- Closes the split hub of a swinging side frame round its pivot shaft, and passes the shaft's torque to the frame.
- Datum: the shaft's axis. The shaft is 69.95 mm in diameter. Its key is 20 mm wide and 40 long over its round ends, and its top stands 39.5 mm from the axis, square to the split.
- The frame's half of the hub is 46 mm long and ends 0.5 mm short of the axis. It has two M10 threads, 44.5 mm to each side.
- A packing 1 mm thick lies under one side only. That side must close solid; the other must stay open and clamp.
- Torque: 1,000 N m if one frame jams.
- Solvent vapour, indoors. 40 a year.

The cap has to clamp and also carry a key, so it is a solid block, milled from 6061-T6. It starts 0.5 mm from the axis, like the frame's half. That leaves a 1 mm split, which the packing fills on one side while the other side pulls down on the shaft.

The block is 114 mm wide, which leaves 7 mm outside the 11 mm screw holes. It is 42 mm long, enough for the whole key and inside the 46 mm hub. The keyway reaches 39.9 mm from the axis, so the key clears its floor by 0.4 mm and bears only on its flanks. With a depth of 50 mm, 10 mm of metal stays behind it.

In a jam the key alone would put 1,000 / 0.037 = 27 kN on 4.5 × 20 mm of straight flank: 300 MPa, too much for this alloy. The clamp's friction must share it; 30 kN in each screw holds about 630 N m and leaves 110 MPa.

The model, in FreeCAD:

```python
"""Hub cap. The shaft's axis is z; the cap lies toward x."""

import FreeCAD as App
import Part
from FreeCAD import Vector

CLEARANCE = {3: 3.4, 4: 4.5, 5: 5.5, 6: 6.6, 8: 9, 10: 11, 12: 13.5, 14: 15.5}
FRAME_T = 46  # length of the frame's half of the hub, along the shaft
HUB_GAP = 0.5
HUB_SCREW_PITCH, HUB_CAP_W, HUB_CAP_DEPTH, HUB_CAP_T = 89, 114, 50, 42
PIVOT_D = 70
KEY_W = 20
KEY_TOP = 4.9

cap = Part.makeBox(HUB_CAP_DEPTH - HUB_GAP, HUB_CAP_W, HUB_CAP_T, Vector(HUB_GAP, -HUB_CAP_W / 2, -HUB_CAP_T / 2))
# the two outer corners, along the shaft
corners = [e for e in cap.Edges if abs(e.CenterOfMass.x - HUB_CAP_DEPTH) < 1e-3 and abs(e.CenterOfMass.z) < 1e-3]
cap = cap.makeFillet(3, corners)

bore = Part.makeCylinder(PIVOT_D / 2, FRAME_T, Vector(0, 0, -FRAME_T / 2))
key_l = PIVOT_D + 2 * KEY_TOP
keyway = Part.makeBox(key_l, KEY_W, FRAME_T, Vector(-key_l / 2, -KEY_W / 2, -FRAME_T / 2))
cap = cap.cut(bore).cut(keyway)

for side in (1, -1):
    origin = Vector(HUB_CAP_DEPTH, side * HUB_SCREW_PITCH / 2, 0)
    cap = cap.cut(Part.makeCylinder(CLEARANCE[10] / 2, HUB_CAP_DEPTH, origin, Vector(-1, 0, 0)))

result = cap.removeSplitter()
Part.show(result)
```
